We need a removable ring that carries a porous disc, 40 mm across and 2 mm thick, and gives the membrane above it a surface to seal on. It lies in a 47.4 mm pocket on a soft gasket of 41 mm bore. Measured from the ring's underside, the rim round the pocket ends at 2.35 mm; membranes of 47 and 50 mm must lie flat above that rim and be picked up at the edge with forceps. From above, a funnel's flat face, 40 mm inside and 53 mm outside, presses with 91 N, and full vacuum adds 126 N on the disc. Filtrate, ethanol and heat to 180 °C. 2,400 are made a year.

Flatness decides this part, because the membrane is sealed metal to metal around it. I turn it from 316L hollow bar and lap both faces.

The ring is 47 mm across and 3.5 mm thick, so its top stands 1.15 mm above the pocket's rim and a 50 mm membrane lies clear.

The ring touches the membrane only on a land up to 44 mm across. With the funnel's bore of 40 mm that is 264 mm², and 91 N gives 0.35 MPa. A land out to 47 mm would have 478 mm² and nearly halve the pressure. Outside the land the ring is 1.2 mm lower. A 47 mm membrane overhangs it by 1.5 mm, with room for a forceps tip below.

The disc sits in a 40.1 mm recess, 2 mm deep, so that it is flush with the land. It rests on a ledge that goes in to 38 mm, where 126 N spreads to about 1 MPa. Land and recess are cut in one chucking.

The part in CadQuery (millimetres):

```python
"""Support ring."""

import cadquery as cq

OPEN_D = 40
DISC_D = 47
SUPPORT_T = 3.5
FRIT_T, FRIT_PLAY, LEDGE_D = 2, 0.1, 38
LAND_D, LAND_H = 44, 1.2  # the lapped ring on which the membrane is pinched; its rim overhangs for the forceps

result = (
    cq.Workplane("XY")
    .circle(DISC_D / 2)
    .extrude(SUPPORT_T - LAND_H)
    .faces(">Z")
    .workplane()
    .circle(LAND_D / 2)
    .extrude(LAND_H)
    .faces(">Z")
    .workplane()
    .cboreHole(LEDGE_D, OPEN_D + FRIT_PLAY, FRIT_T)
)
```
